Design the roller on which a rubber-tracked carrier rides along its track.

- The track's inner face is flat, but for two rows of guide horns: 54 mm across both, 20 mm high. The roller must straddle them and be guided by them.
- Rolling diameter 88 mm; rollers stand 118 mm apart.
- It turns on a fixed axle, 28.6 mm thick in the middle, with 20 mm ends from 43 mm either side of centre.
- Two sealed 6204 bearings (20 x 47 x 14 mm, C4 clearance) sit against those shoulders.
- Outside each bearing is a fixed shield disc of 78 mm, from 59 to 63 mm off centre. Frame plates stand 65 mm off centre.
- Load: 0.9 kN usually, 6.3 kN on a stone, at up to 420 rpm.
- Mud, water, and up to 80 °C near a fire. The bearings must not creep.
- 560 a year.

With one every 118 mm along the track, the roller's mass counts, so it is turned from 6061-T6 and anodised.

It is a spool. Two treads, each 33 mm wide, run beside the horns. Between them a waist 58 mm wide and 42 mm in diameter leaves 2 mm at each side of the horns and 3 mm over their tips. The bearings' middles lie 50 mm off centre, under the treads, so the waist carries little and can be a 6 mm wall round a 30 mm bore.

The bearing seats are 46.965 mm, 0.035 under the ring. From 20 to 80 °C aluminium outgrows steel by 11e-6 x 60 x 47 = 0.031 mm, so at these sizes 0.004 mm of grip remains. But a P7 seat may be as wide as 46.983 mm and a ring as small as 46.989 mm: that pair grips by 0.006 mm when cold and is 0.025 mm loose at 80 °C, so by its fit alone a bearing can creep. Both outer rings are therefore bonded in with high-strength retaining compound rated for 150 °C. The wheel is heated to 80 °C for this: its seats grow by 23.6e-6 x 60 x 47 = 0.067 mm, so the cold rings slip in without wiping the compound off. The axle goes in before them, cold too, as its 28.6 mm middle can't pass their 20 mm bores. It is kept at 80 °C until the compound has set, so the film fills the gap at its widest, and cooling only squeezes it. Even if all 6.3 kN pulled one ring round in its seat, over the 12 mm between the ring's chamfers that is 6300 / (3.14 x 47 x 12) = 3.6 N/mm2, and such a compound holds over 10 at 80 °C. To let go it needs some 250 °C, which would soften the T6, so a wheel is replaced together with its worn bearings and the axle locked in between them. Each seat is cut from its own end against a shoulder.

A dish in each face, 80 mm across and 4 mm deep, takes the shield disc with 1 mm all round, a labyrinth against mud.

The part in build123d (millimetres):

```python
"""Road wheel."""

from build123d import *

WHEEL_FIT = 0.035  # interference of a ball bearing in a P7 seat of aluminium; retaining compound, set at 80 °C, holds it when it is hot
WHEEL_D = 88
WHEEL_W = 124
WAIST_D = 42
WAIST_W = 58
WHEEL_DISH_D = 80
WHEEL_DISH = 4
WHEEL_BORE = 30
B6204 = (20, 47, 14)  # bore, outside, width; sealed, with C4 clearance for the tight seat
WHEEL_SEAT = 43  # from the middle to each bearing


def outline(points, plane=Plane.XY):
    """A flat face through (u, v) corners; a third number rounds that corner, a negative one chamfers it."""
    with BuildSketch(plane) as face:
        Polygon(*[p[:2] for p in points], align=None)
        for u, v, size in (p for p in points if len(p) == 3 and p[2]):
            corner = face.vertices().sort_by_distance((u, v, 0))[0]
            fillet(corner, size) if size > 0 else chamfer(corner, -size)
    return face.sketch


def half_section(*points):
    """The (radius, z) outline of a turned piece."""
    return outline(points, Plane.XZ)


tread, face, seat = WHEEL_D / 2, WHEEL_W / 2, (B6204[1] - WHEEL_FIT) / 2
half = [(WAIST_D / 2, WAIST_W / 2), (tread, WAIST_W / 2, -1), (tread, face, -1.5), (WHEEL_DISH_D / 2, face, -0.5), (WHEEL_DISH_D / 2, face - WHEEL_DISH),
        (seat, face - WHEEL_DISH, -0.8), (seat, WHEEL_SEAT), (seat - 3.5, WHEEL_SEAT), (seat - 3.5, WHEEL_SEAT - 1.5), (WHEEL_BORE / 2, WHEEL_SEAT - 1.5)]
with BuildPart() as wheel:
    revolve(half_section(*half, *[(p[0], -p[1], *p[2:]) for p in reversed(half)]), Axis.Z)

result = wheel.part
```
